On the driven axle of a rail-running robot everything is held in place by being clamped end to end. This part is the long distance piece between the left bearing and the chain sprocket.

The axle is 24.97 mm in diameter. From the face of the bearing's inner ring (33.7 outside, standing about 12 mm proud of the seal) to the face of the sprocket's hub (57 outside) is 306.75 mm. The end bolts press the stack together with about 20 kN. Between 6.5 and 11.5 mm from the sprocket's end the part passes through a fixed plate with a slot 36 wide. It turns with the axle at 133 rpm, in damp air with some spray. It carries no torque. 120 a year.

It is a strut with a shaft through it, so plain tube is enough. The outside is 32 mm: less than the 33.7 of the bearing's inner ring, so its whole end bears on the ring, and 2 mm clear all round in the 36 mm slot. The bore is 26, which slides over the axle with about half a millimetre to spare each side and still keeps the tube from bowing.

That leaves a wall of 3 mm and a section of 273 mm². Under 20 kN it sees 73 MPa, well within S235, and shortens by about 0.1 mm.

The ends matter most. They set the sprocket's place and must be square, or the clamping force would bend the axle. So the tube is sawn over length and both ends are faced to 306.75. Zinc plating deals with the damp.

CAD program (CadQuery, mm):

```python
"""Drive sleeve."""

import cadquery as cq

LONG_X = 200
SPACER_D = 32
SPACER_BORE = 26
TOOTH_W = 9.1
CHAIN_X = 152
AXLE_HUB = (57, 30)
PILLOW_B = 34.1  # inner ring's length
PILLOW_SHORT = 14.3  # inner ring from the middle to its short end
RING_X = LONG_X + PILLOW_SHORT - PILLOW_B  # the bearing rings' inner ends
DRIVE_SLEEVE_L = RING_X + CHAIN_X + TOOTH_W / 2 - AXLE_HUB[1]

d = SPACER_D
bore = SPACER_BORE
length = DRIVE_SLEEVE_L

result = cq.Workplane("XY").circle(d / 2).circle(bore / 2).extrude(length)
```
